Fitters check now and then whether a 16 m robot track has settled. They need one fixed spot on its steel deck where a spirit level can stand.

- The level's base measures up to 100 by 40 mm, and it may stand along or across the track
- The deck is flat steel, 10 mm thick, with a clear strip 270 mm wide between a bar and a beam
- The robot's carriage passes 79 mm above the deck
- The spot must stay put for the life of the track, and stand clear of dirt and weld beads
- Load: the level, and now and then a boot
- 60 a year

A small raised plate does this. I cut it by laser from 8 mm S235, which is weldable to the steel deck, and have it welded on so that it can't shift.

It measures 130 by 80 mm. The long side lies across the track, where a base of 100 by 40 fits with 15 mm to spare at each end. Along the track, the 100 mm base overhangs the 80 mm side by 10 mm at each end, which still leaves it well supported. The corners are rounded to 5 mm.

The 8 mm of height lifts the level over the weld around the edge and over dust on the deck, and leaves 71 mm below the carriage. Under its paint, the top stays as rolled. It therefore serves to compare one reading with the next at the same spot, not as a precision datum; milling it would add a setting for one small plate.

The model, in CadQuery:

```python
"""Deck pad."""

import cadquery as cq

SIZE = (130, 80)  # a spirit level stands on it
T = 8

result = (
    cq.Workplane("XY")
    .rect(*SIZE)
    .extrude(T)
    .edges("|Z")
    .fillet(5)
)
```
